Where a robot's upper arm joins its shoulder, sixteen M4 countersunk screws lie in a ring round the joint and have to be hidden and kept clean. They sit in a groove with a floor 145 mm in diameter and 21 mm wide, between shoulders of 147 mm, and the joint line runs round the middle of it. The cover must come off by hand to reach the screws and go back on without tools or glue. People touch the arm, it is wiped down, and some grease may reach it; it works at 5 to 40 °C. One is needed per robot, 800 a year.

A cover that goes on by hand and holds itself calls for a stretched rubber ring. NBR stands grease and wiping, and a plain ring can be cut from tube without a mould, which 800 a year would hardly repay.

The ring is 141 mm inside and 145.2 mm outside before it is fitted. On the 145 mm floor it is stretched by 2.8%, and getting it over the 147 mm shoulder takes 4.3%, still easy by hand. A bore of 143.8 mm would give just 0.8%. That is too little to count on: 0.8% is 1.2 mm on the diameter, the bore of rubber tube this size can stray by about as much, and warming from 20 to 40 °C takes another 0.4 mm, so a ring from the wide end would lie slack. With a bore of 141 mm the stretch is 4 mm on the diameter, and 2.4 mm of it is left in the worst case. Its 2.1 mm wall fills the 1 mm deep groove and stands about 1 mm proud, so a fingertip can roll it back and the arm has a soft edge there.

The ring is cut 21.3 mm wide, because it narrows as it stretches. At 21 mm wide it then fills the groove from shoulder to shoulder. It covers the screw heads and the joint line together and cannot creep sideways.

The part in build123d (millimetres):

```python
"""Upper arm band. A rubber ring over a seat's screws, drawn at its free size; it is stretched into the rebate."""

from dataclasses import dataclass
from build123d import *

SUNK_HEAD = 2.24  # ISO 10642, times the thread
TO_X = Rot(0, 90, 0)


def spokes(d, count, z):
    """Places round a cylinder; each z axis points outward."""
    return [Pos(0, 0, z) * p * TO_X for p in PolarLocations(d / 2, count, 180 / count).local_locations]


@dataclass(frozen=True)
class Seat:
    """A spigot in a rim, held by radial countersunk screws under a rubber band. The rim ends at z = 0 and lies below it."""
    outside: float
    bore: float
    depth: float
    band: float
    screw: tuple
    count: int
    rebate = property(lambda s: s.outside - 2)
    band_bore = property(lambda s: s.rebate - BAND_STRETCH)
    band_outside = property(lambda s: s.band_bore + 2 * BAND_WALL)
    oring = property(lambda s: s.bore - 2 * THIN_CORD)
    stop = property(lambda s: s.bore - 5)
    spigot_bore = property(lambda s: s.rebate - 2 * s.screw[1])

    def corner(self):
        return [Pos(0, 0, THIN_ROOM / 2 - self.depth)]

    def screws(self):
        return spokes(self.rebate, self.count, SUNK_HEAD * self.screw[0] / 2 + 0.8 - self.band)

    def pin(self, out=0):
        """A pin in the spigot enters a notch in the rim."""
        return [Pos(self.bore / 2 + out, 0, SEAM_PIN_Z) * TO_X]


LARGE_SEAT = Seat(outside=147, bore=138, depth=12, band=10.5, screw=(4, 12), count=16)
SEAM_PIN_Z = -3
BAND_STRETCH = 4  # on the diameter: tube tolerance and warmth can take 1.6 of it
BAND_WALL = 2.1
BAND_SPARE = 0.15  # at each end, as the band narrows when it is stretched
THIN_CORD = 1
THIN_ROOM = 0.8


def half_section(*points):
    """Half a section for a revolve about z. Points are (diameter, z); a third number chamfers that corner, or rounds it if negative."""
    with BuildSketch(Plane.XZ) as sketch:
        with BuildLine():
            Polyline(*[(-p[0] / 2, p[1]) for p in points], close=True)
        make_face()
        for d, z, edge in (p for p in points if len(p) == 3):
            corner = sketch.vertices().sort_by_distance((-d / 2, z, 0))[0]
            chamfer(corner, edge) if edge > 0 else fillet(corner, -edge)
    return sketch.sketch


def turn(*points, mode=Mode.ADD):
    revolve(half_section(*points), Axis.Z, mode=mode)


def sleeve(outside, bore, z0, z1, mode=Mode.ADD):
    turn((bore, z0), (outside, z0), (outside, z1), (bore, z1), mode=mode)


seat = LARGE_SEAT
widths = 2

with BuildPart() as band:
    sleeve(seat.band_outside, seat.band_bore, -seat.band - BAND_SPARE, (widths - 1) * seat.band + BAND_SPARE)

result = band.part
```
